Background: a hollow arm carries the frame of a tilting X-ray table from its tilt hub. Two 8 mm steel plates, 54 mm apart, form its front and back. This part closes the arm's sides and its top. The frame's tube, 300 mm wide and 100 mm high, enters through the front plate midway between the arm's feet, with its underside 20 mm above theirs. The cables run down the arm and into the tube's top.

What it has to do:
- Follow the plates' outline. From the hub's centre this is a crown of 190 mm radius, running down to knees 320 mm out and 240 mm below (60 mm radius), then in to feet 200 mm out and 537 mm below.
- Join both plates for good; the joints can be reached only from outside.
- Turn the plates into one section against twist: 5.3 kNm about the arm's length when the table stands upright.
- Leave the underside open between the feet, so that wash runs out before coating.
- Keep hands off the cables inside.

Quantity: 150 a year.

Twist sets the thickness. Two separate plates resist it poorly, but a closed section carries it as shear round its wall. Level with the hub's centre the arm measures about 398 mm between the band's sides and 62 mm between the plates' centres. There 5.3 kNm gives 5,300,000 / (2 × 398 × 62) = 107 N per millimetre of wall. In 3 mm sheet that is 36 MPa of shear, well within S235.

The band is one strip, 54 mm wide, cut by laser and rolled round the crown and the knees. One piece saves joints in the side walls, and the shape has no sharp bends.

Its outside lies 8 mm within the plates' edges. The outer radii are therefore 182 mm at the crown and 52 mm at the knees. The step leaves a corner on each side for a fillet weld that the torch reaches from outside. The strip ends at the feet and leaves the underside open. The frame's tube fills the middle of that opening, and the gap of about 47 by 54 mm on each side lets wash out. The band is coated with the finished frame.

As drawn, the arm does not keep hands off the cables. ISO 13857 reckons with a whole arm through an opening over 40 mm, and asks for 850 mm to what lies behind. The cables enter the tube only 120 mm above the feet and some 90 mm in from its sides. A 12 mm round bar must therefore be welded from plate to plate across the middle of each gap, from below and level with the tube's underside. It leaves two slots of about 18 by 54 mm, which still let wash out. For slots of 12 to 20 mm the standard asks for 120 mm, and the cables lie about 90 mm above them and 90 mm further in, which is 127 mm away.

The part in FreeCAD (millimetres):

```python
"""Arm band."""

import math
import FreeCAD as App
import Part
from FreeCAD import Vector

ARM_Y, ARM_T, ARM_BAND_T = (1035, 1105), 8, 3
ARM_CROWN, ARM_KNEE, ARM_FOOT = 190, (320, -240), (200, -537)


def contour(corners):
    """A face through corners (x, y), or (x, y, radius) where they are rounded."""
    points = [Vector(*corner[:2]) for corner in corners]
    ends, edges = [], []
    for k, corner in enumerate(corners):
        here = points[k]
        back = (points[k - 1] - here).normalize()
        ahead = (points[(k + 1) % len(points)] - here).normalize()
        radius, half = (corner[2] if len(corner) > 2 else 0), back.getAngle(ahead) / 2
        middle = here + (back + ahead).normalize() * (radius / math.sin(half) - radius)
        reach = radius / math.tan(half)
        ends.append((here + back * reach, middle, here + ahead * reach, radius))
    for k, (start, middle, end, radius) in enumerate(ends):
        if radius:
            edges.append(Part.Arc(start, middle, end).toShape())
        following = ends[(k + 1) % len(ends)][0]
        if (following - end).Length > 1e-6:
            edges.append(Part.LineSegment(end, following).toShape())
    return Part.Face(Part.Wire(edges))


def shifted(corners, distance, closed=True):
    """Corners moved to the left of their way by a distance; radii follow."""
    points, moved = [Vector(*corner[:2]) for corner in corners], []
    for k, corner in enumerate(corners):
        before = points[k] - points[k - 1] if closed or k else points[1] - points[0]
        after = points[(k + 1) % len(points)] - points[k] if closed or k < len(points) - 1 else before
        a, b = (Vector(-way.y, way.x, 0).normalize() for way in (before, after))
        point = points[k] + (a + b) * (distance / (1 + a.dot(b)))
        radius = corner[2] - math.copysign(1, before.cross(after).z) * distance if len(corner) > 2 and corner[2] else 0
        moved.append((point.x, point.y, radius))
    return moved


def folded(line, t, radius):
    """The section of a bent sheet that lies to the left of a line; a corner may name its own inner radius."""
    corners = [line[0][:2]]
    for a, b, c in zip(line, line[1:], line[2:]):
        turns_left = (b[0] - a[0]) * (c[1] - b[1]) > (b[1] - a[1]) * (c[0] - b[0])
        corners.append((*b[:2], (b[2] if len(b) > 2 else radius) + t * turns_left))
    corners.append(line[-1][:2])
    return contour(corners + shifted(corners, t, closed=False)[::-1])


def mirrored(half):
    """A whole outline from its right half."""
    return [*half, *((-corner[0], *corner[1:]) for corner in reversed(half) if corner[0])]


def arm_outline():
    """From the foot over the knee to a crown that is concentric with the hub."""
    lean = math.atan2(ARM_KNEE[1], ARM_KNEE[0]) + math.acos(ARM_CROWN / math.hypot(*ARM_KNEE))
    return mirrored([(*ARM_FOOT, 15), (*ARM_KNEE, 60), (0, ARM_CROWN / math.sin(lean), ARM_CROWN)])


section = folded([(x, y, radius - ARM_BAND_T) for x, y, radius in shifted(arm_outline(), 8)], ARM_BAND_T, 3)
band = section.extrude(Vector(0, 0, ARM_Y[1] - ARM_Y[0] - 2 * ARM_T))

result = band
Part.show(result)
```
